A rover's wheel runs on ball bearings that slide on a fixed, hollow stub axle. The outer bearing needs an end stop. Datum: the stub axle's end face.

1. The face is 50 mm across. Four M4 screws on a 35 mm circle already pass through it into the gearmotor behind.
2. The bearing's standing inner ring ends at 54.8 mm diameter; beyond that lie its seal and turning parts. The bearing's outer side lies 0.2 mm behind the face, which is its end play.
3. The motor's shaft, 14 mm thick here, turns in the middle.
4. The wheel's hub boss, 26 mm across, turns 8.8 mm in front of the face.
5. Side load: 300 N outward on the wheel.

Six are needed a year.

The gearmotor's own four screws can clamp a plain disc to the axle's end, so the stop needs no fasteners of its own beyond longer screws.

Diameter matters most. At 54 mm the disc overlaps the inner ring by 2 mm all round and still ends 0.4 mm short of the seal. An 18 mm centre hole clears the shaft by 2 mm.

It is laser-cut from 3 mm 6061-T6 plate. Only the 2 mm rim is loaded, and 300 N spread round it is slight. With 3 mm of disc and 4 mm screw heads, the stack stays within the 8.8 mm. The screw holes are 4.5 mm.

CAD program (FreeCAD, mm):

```python
"""Bearing retainer."""

import FreeCAD as App
import Part
from FreeCAD import Vector
from math import cos, radians, sin

HOUSING_D = 54
RETAINER_T = 3
WHEEL_MOTOR = {"screw_r": 17.5, "shaft": 12}
CLEAR = {3: 3.4, 4: 4.5, 5: 5.5, 6: 6.6}


def polar(r, angle):
    return r * cos(radians(angle)), r * sin(radians(angle))


def circle_of(r, count, start=0):
    return [polar(r, start + 360 * k / count) for k in range(count)]


def pierce(shape, top, spots, d, depth):
    """Holes that are cut or printed with the outline, into a face."""
    holes = [Part.makeCylinder(d / 2, depth, Vector(x, y, top - depth)) for x, y in spots]
    return shape.cut(holes)


part = Part.makeCylinder(HOUSING_D / 2, RETAINER_T)
part = pierce(part, RETAINER_T, [(0, 0)], WHEEL_MOTOR["shaft"] + 6, RETAINER_T)
part = pierce(part, RETAINER_T, circle_of(WHEEL_MOTOR["screw_r"], 4), CLEAR[4], RETAINER_T)

result = part
Part.show(result)
```
